- Job: the coloured, wipe-clean face of a laboratory instrument's sloping control panel.
- Datum: a point on the panel's centreline; x to the right, y up the slope.
- The panel is flat for 158 mm to each side, 58.5 mm down the slope and 62 mm up it. It can be recessed to suit.
- Screen opening: 160 x 93.5 mm at its outer edge, centred at x -64.5, y 0. Its bevel must stay visible.
- Push button: 16 mm body at x 47, y 0, with an 18.5 mm flange that lands on this part.
- It is wiped daily with water or 70% ethanol, and its edges must not catch the cloth.
- 1,000 a year.

Wiping with ethanol calls for a film that resists it and has no edge to lift. Polyester (PET), 0.3 mm thick and adhesive-backed, does both if it lies flush in a recess of equal depth, with a wall at the screen opening as well as round the outline.

A steel-rule die cuts the outline and both openings in one stroke and costs little to make. It wants rounded corners and no thin webs. The outline is 307 x 116 mm with 9 mm corners, and the narrowest strip, left of the screen, is 7 mm wide.

The window is 164 x 97.5 mm, 2 mm larger on every side than the bevel's outer edge. Cut to that edge, at 160 x 93.5 mm, the film would have no recess wall to guard it here: its 0.3 mm edge would stand bare to a cloth that wipes up out of the opening, and any slip in sticking it down would leave film over the bevel. So the panel's designer is asked to keep a rim 1.5 mm wide round the opening, 163 x 96.5 mm outside and level with the film's face. That leaves a 0.5 mm gap between rim and film. The button hole is 17 mm: 0.5 mm clear of the body all round, yet covered by the 18.5 mm flange, which hides the cut edge and holds it down.

CAD program (FreeCAD, mm):

```python
"""Overlay."""

import FreeCAD as App
import Part
from FreeCAD import Vector

OVERLAY_W = 307
OVERLAY_H = 116
OVERLAY_R = 9
OVERLAY_T = 0.3
OVERLAY_HOLE = 17
SCREEN_X = -64.5
WINDOW_W = 164  # 0.5 mm clear of the panel's 1.5 mm rim round the screen opening
WINDOW_H = 97.5
BUTTON_X = 47


def rounded_plate(x, width, height, radius):
    """Plate of the overlay's thickness, centred on (x, 0), with rounded corners."""
    plate = Part.makeBox(width, height, OVERLAY_T, Vector(x - width / 2, -height / 2, 0))
    corners = [e for e in plate.Edges if abs(e.Length - OVERLAY_T) < 1e-6]
    return plate.makeFillet(radius, corners)


overlay = rounded_plate(0, OVERLAY_W, OVERLAY_H, OVERLAY_R)
window = rounded_plate(SCREEN_X, WINDOW_W, WINDOW_H, 0.5)
button = Part.makeCylinder(OVERLAY_HOLE / 2, OVERLAY_T, Vector(BUTTON_X, 0, 0))

result = overlay.cut(window).cut(button)
Part.show(result)
```
